The hip motor of a walking exoskeleton stands up out of its flat drive housing and needs a cover in two halves, split in the motor's mid-plane. This is one half; 200 are needed a year. The datum is the motor's axis and the housing's top edge. The motor is 48 mm across and reaches 89 mm up with its screw heads. Its lead outlet, 11 mm wide, stands out to 28.4 mm behind the axis, 45 to 55 mm up. The housing is 32 mm thick, and runs from 30 mm behind the axis to 39 mm ahead. Between its walls the upper sheave of the drive's cords, 32 mm across and 25 mm wide, stands 12 mm above the edge, centred 15 mm ahead. M3 screws enter its flank 27 mm behind at 22 and 45 mm below the edge, 36 mm ahead at 22 below, and 27 mm ahead at 45 below. A rubber cable sleeve, 13.5 mm outside, enters from behind, 13 mm above the edge, and the two halves must grip it. The motor heats up, and the patient's hip is close by: stay within 36 mm of the mid-plane.

Since the cable is laid before the cover goes on, each half has to come from the side and close round it. Each therefore carries half of a 13 mm bore, in a boss on the rear seam. A bore as wide as the sleeve would not grip it; this one squeezes the rubber by 0.25 mm all round.

The shell is 2 mm thick with an outside radius of 32 mm, which draws in by 0.8 mm toward the crown. That leaves 5 to 6 mm of air round the motor, 0.7 mm at the corners of its lead outlet, and 1 mm above its screw heads. Twelve slots, 2.6 mm wide, let warm air out but keep fingers away.

Below the motor the round body runs into a flat skirt that reaches 52 mm down over the housing, with 0.3 mm of play at its edges. Four M3 screws hold it there, their heads on the flat of the skirt, just clear of the round body.

Body, skirt, boss and slots in one thin handed shell would need a costly mould for 200 a year, so it is printed in PA12 and dyed.

CAD program (FreeCAD, mm):

```python
"""Hip cap B. Y runs up the motor's axis, from 18 mm below the housing's top edge; X points backward, and Z out from the mid-plane."""

import FreeCAD as App
import Part
from FreeCAD import Vector

SHEET = 3.04
CLEAR = {3: 3.4, 4: 4.5, 5: 5.5, 6: 6.6, 8: 9}
HALF, ROOM = 16, 13  # half thickness outside and inside
FACE = ROOM + SHEET
SCREW_X = -62
SHEAVE_R = 15
SHEAVE_X = SCREW_X + SHEAVE_R
WALL_X = SHEAVE_X + SHEAVE_R + 3  # inside of the front wall
HIP_CAP, HIP_BACK, HIP_FRONT = 132, -92, -23
HIP_SKIRT_SCREW = (-35, 105)
HIP_CAP_SCREWS = [(-89, 105), (-89, 128), (-26, 128)]
CAP_R, CAP_BARREL, CAP_WALL, CAP_PLAY = 32, 0.8, 2, 0.3
SKIRT_Z = (-34, 24)
CAP_WAIST = 16
RIM_TOP = 18
HIP_CAP_TOP = 110
VENT_W, VENT_PITCH = 2.6, 9
CAP_ENTRY = 31
CABLE_BUSH = (13.5, 14)
BUSH_SQUEEZE = 0.25  # all round
BUSH_SEAT = 37
X, Y, Z = Vector(1, 0, 0), Vector(0, 1, 0), Vector(0, 0, 1)


def block(x, y, z):
    return Part.makeBox(x[1] - x[0], y[1] - y[0], z[1] - z[0], Vector(x[0], y[0], z[0]))


def drill(out, mouths, d, depth):
    """Holes into a face that looks along out."""
    return [Part.makeCylinder(d / 2, depth, mouth - out * depth, out) for mouth in mouths]


def level(points, z):
    return [Vector(x, y, z) for x, y in points]


def tangent_arc(start, tangent, end):
    """Arc between two points that leaves the first along a unit tangent."""
    chord = end - start
    along = chord * (1 / chord.Length)
    middle = start + (tangent + along) * (chord.Length / (2 + 2 * tangent.dot(along)))
    return Part.Arc(start, middle, end).toShape()


def cap_body(crown, wall):
    """Round body of a motor cap, which tapers into the skirt; crown gives the arcs of its top."""
    r, low = CAP_R - wall, SKIRT_Z[0] + 1 + 3 * wall
    at = lambda radius, y: Vector(0, y, -radius)
    tip, waist = at(HALF + 1.5, low), at(r, CAP_WAIST)
    end = at(r - CAP_BARREL, crown[0])
    edges = [Part.LineSegment(at(0, low), tip).toShape(), tangent_arc(waist, -Y, tip), tangent_arc(waist, Y, end)]
    for radius, y in crown[1:]:
        tangent = edges[-1].tangentAt(edges[-1].LastParameter)
        start, end = end, at(radius, y)
        edges.append(tangent_arc(start, tangent, end))
    top = at(0, crown[-1][1])
    edges += [Part.LineSegment(end, top).toShape(), Part.LineSegment(top, at(0, low)).toShape()]
    return Part.Face(Part.Wire(edges)).revolve(Vector(0, 0, 0), Y, 360)


def cap_half(crown, inner_crown, vents):
    """Half shell over a motor, in the drive's side view, about the spindle."""
    back, front, skin = HIP_BACK - SCREW_X, HIP_FRONT - SCREW_X, CAP_WALL + CAP_PLAY
    screws = [(x - SCREW_X, y - HIP_CAP) for x, y in (*HIP_CAP_SCREWS, HIP_SKIRT_SCREW)]
    top = FACE + CAP_WALL

    corners = level([(back - skin, SKIRT_Z[0]), (front + skin, SKIRT_Z[0]), (front + skin, SKIRT_Z[1]), (22, SKIRT_Z[1] + 14),
                     (-22, SKIRT_Z[1] + 14), (back - skin, SKIRT_Z[1])], -1)
    skirt = Part.Face(Part.makePolygon(corners + corners[:1])).extrude(Z * (top + 1))
    sides = [e for e in skirt.Edges
             if e.BoundBox.ZMin > top - 0.01 and e.BoundBox.XLength < 0.01]
    skirt = skirt.makeChamfer(1, sides)

    boss = Part.makeCylinder((CABLE_BUSH[0] + 3.5) / 2, BUSH_SEAT + 7, Vector(0, CAP_ENTRY, 0), -X)
    cap = skirt.fuse(cap_body(crown, 0)).fuse(boss).removeSplitter()

    cuts = [
        cap_body(inner_crown, CAP_WALL),
        block((back - CAP_PLAY, front + CAP_PLAY), (SKIRT_Z[0] - 1, RIM_TOP + 4), (-FACE, FACE)),
        # room for the upper sheave
        block((0, WALL_X - SCREW_X), (0, RIM_TOP + 8.5), (-FACE, FACE)),
        block((-60, 60), (-60, 200), (-60, 0)),
    ]
    for x0, x1, y in vents:
        cuts.append(block((x0, x1), (y, y + VENT_W), (5, 40)))
    cuts += drill(Z, level(screws, 40), 6.4, 40 - FACE - CAP_WALL)
    cuts += drill(Z, level(screws, 40), CLEAR[3], 30)
    # half of the bore for the cable's sleeve, at the rear seam
    cuts += drill(-X, [Vector(-BUSH_SEAT - 7, CAP_ENTRY, 0)], CABLE_BUSH[0] - 2 * BUSH_SQUEEZE, 20)
    for tool in cuts:
        cap = cap.cut(tool)
    return cap.removeSplitter()


def make_hip_cap_a():
    edge = 9
    vents = [(-w, w, -16 + k * VENT_PITCH) for k, w in enumerate((5, 9, 12, 14, 16, 16, 16, 16, 16, 16, 16, 16))]
    return cap_half((HIP_CAP_TOP - edge, (CAP_R - edge, HIP_CAP_TOP)), (HIP_CAP_TOP - edge, (CAP_R - edge, HIP_CAP_TOP - CAP_WALL)), vents)


def make_hip_cap_b():
    return make_hip_cap_a().mirror(Vector(0, 0, 0), X)


result = make_hip_cap_b()
Part.show(result)
```
